Needed: a lid over the small circuit board whose cell keeps a welding robot's encoders counting. The board sits on the outside of a steel connector plate, and the operator changes the cell there every so often. The datum is the board's centre on the plate's face, z outward.

- Board 62 × 72 mm, its upper face at z 9.6; allow 20 mm above it for an AA cell in its holder.
- The lead leaves through the plate, under the board.
- The plate is 4.76 mm thick, reaches y ±54, and has M4 threads at (0, ±45.5).
- Neighbours on the plate: screw heads up to x −37.7, and a socket's flange from x 39.7.
- Spatter, dust and an occasional knock; no other load.
- Quantity: 1,500 a year.

A plain box would do, but it has to fit between the screw heads and the socket. That leaves 77 mm, and the cover takes 72 mm, with a height of 106 mm on the 108 mm plate. I mould it in flame-retardant ABS, because spatter can land on it and 1,500 a year pay for a simple two-part mould.

It is 36 mm high with a 2 mm wall, so the room inside is 34 mm high, against 29.6 mm for board and holder. The sides lean in by 2° to leave the mould, and the top edge is rounded by 6 mm.

The two M4 screws sit at the bottom of deep wells with a 3.5 mm floor. An M4 × 8 then reaches 4.5 mm into the plate and does not stand out behind it. At their foot the wells end 3.5 mm short of the board's edge. There is no opening, since the lead leaves underneath.

CAD program (build123d, mm):

```python
"""Battery cover."""

import functools
import math
from typing import NamedTuple
from build123d import *

CUT = Mode.SUBTRACT
PITCH = {3: 0.5, 4: 0.7, 5: 0.8, 6: 1.0, 8: 1.25, 10: 1.5, 12: 1.75, 16: 2.0}
CLEARANCE = {3: 3.4, 4: 4.5, 5: 5.5, 6: 6.6, 8: 9, 10: 11, 12: 13.5, 16: 18}
COUNTERBORE = {3: 6.5, 4: 8, 5: 10, 6: 11, 8: 15, 10: 18, 12: 20, 16: 33}
WASHER = {5: (5.3, 10, 1), 6: (6.4, 12, 1.6), 8: (8.4, 16, 1.6), 10: (10.5, 20, 2)}  # ISO 7089: bore, diameter, thickness; this cover's screws have none


class Screws(NamedTuple):
    """A set of screws. The plane is the face where the thread begins, with z toward the heads."""
    joint: Plane
    spots: list
    size: int
    grip: float
    length: float
    through: float = 0  # the wall, where the holes are not blind
    washer: bool = False  # it is part of the grip

    @property
    def seat(self):
        return self.grip - (WASHER[self.size][2] if self.washer else 0)

    @property
    def counterbore(self):
        return WASHER[self.size][1] + 1 if self.washer else COUNTERBORE[self.size]

    def on_washers(self, washer=True):
        return self._replace(grip=self.grip + WASHER[self.size][2], washer=True) if washer else self

    @property
    def thread(self):
        return math.ceil(self.length - self.grip + 1.5 * PITCH[self.size] + 0.3)

    @property
    def drilled(self):
        return self.thread + 3 * PITCH[self.size]

    def moved(self, place):
        return self._replace(joint=Plane(place * self.joint.location))

    def places(self, height=0):
        return [self.joint.location * Pos(u, v, height) for u, v in self.spots]


PANEL_T = 4.76
CELL_COVER, CELL_COVER_H, CELL_COVER_WALL, CELL_COVER_EDGE = (72, 106, 9), 36, 2, 6  # the cell is changed outside the plate, clear of all power terminals
CELL_COVER_WELL = 1.5
CELL_COVER_SCREWS = Screws(Plane.XY, [(0, 45.5), (0, -45.5)], 4, 3.5, 8, PANEL_T)


def turn(outline, at=Plane.XY, mode=Mode.ADD, rounds=0):
    """Revolves (radius, height) corners about the plane's z; rounds is a radius for all corners off the axis."""
    with BuildSketch(Plane(at.origin, at.x_dir, -at.y_dir)) as half:
        Polygon(*outline, align=None)
        if rounds:
            fillet([v for v in half.vertices() if v.X > 0.01], rounds)
    revolve(half.sketch, Axis(at.origin, at.z_dir), mode=mode)


def panel(x, z, r):
    """A rounded rectangle between two values each way."""
    flat = Face.make_rect(x[1] - x[0], z[1] - z[0]).moved(Pos(sum(x) / 2, sum(z) / 2))
    return flat.fillet_2d(r, flat.vertices())


def cut_at(outline, places):
    with BuildPart() as cutter:
        turn(outline)
    add([cutter.part.moved(p) for p in places], mode=CUT)


def clear(screws, sunk=0):
    """Clearance holes; sunk: counterbored from so far above the heads' seats."""
    r, wide, g = CLEARANCE[screws.size] / 2, screws.counterbore / 2, screws.seat
    cut_at([(0, 0), (r, 0), (r, g), *([(wide, g), (wide, g + sunk)] if sunk else []), (0, g + sunk)], screws.places())


@functools.cache
def battery_cover_forms():
    width, height, r = CELL_COVER
    return cover(panel((-width / 2, width / 2), (-height / 2, height / 2), r), CELL_COVER_H, CELL_COVER_EDGE, CELL_COVER_WALL, CELL_COVER_SCREWS, CELL_COVER_WELL)


def cup(outline, height, edge, wall=0):
    """The outside of a moulded cover that stands on z = 0, or with wall its inside."""
    with BuildPart() as p:
        with BuildSketch():
            add(outline)
            if wall:
                offset(amount=-wall)
        extrude(amount=height - wall, taper=2)
        fillet(p.edges().group_by(Axis.Z)[-1], edge - wall)
    return p.part


def screw_wells(screws, height, grow=0):
    """The wells in which a cover's screws sit, or with grow the walls round them."""
    r = COUNTERBORE[screws.size] / 2 + 0.5 + grow
    foot = 0 if grow else screws.grip
    return [Solid.make_cone(r, r + (height - foot) * math.tan(math.radians(1)), height - foot, Plane((u, v, foot))) for u, v in screws.spots]


def cover(outline, height, edge, wall, screws, well, root=0):
    """A moulded cover's outside and the room inside it; well is the wall round each screw, and root the radius where it meets the roof."""
    outside, hollow = cup(outline, height, edge).cut(*screw_wells(screws, height + 1)), cup(outline, height, edge, wall)
    with BuildPart() as room:
        add(hollow)
        add(screw_wells(screws, height + 1, well), mode=CUT)
        if root:
            fillet(room.edges(Select.NEW).filter_by(lambda e: e.bounding_box().min.Z > screws.grip), root)
    return outside, room.part


outside, room = battery_cover_forms()
with BuildPart() as p:
    add(outside)
    add(room, mode=CUT)
    clear(CELL_COVER_SCREWS)

result = p.part
```
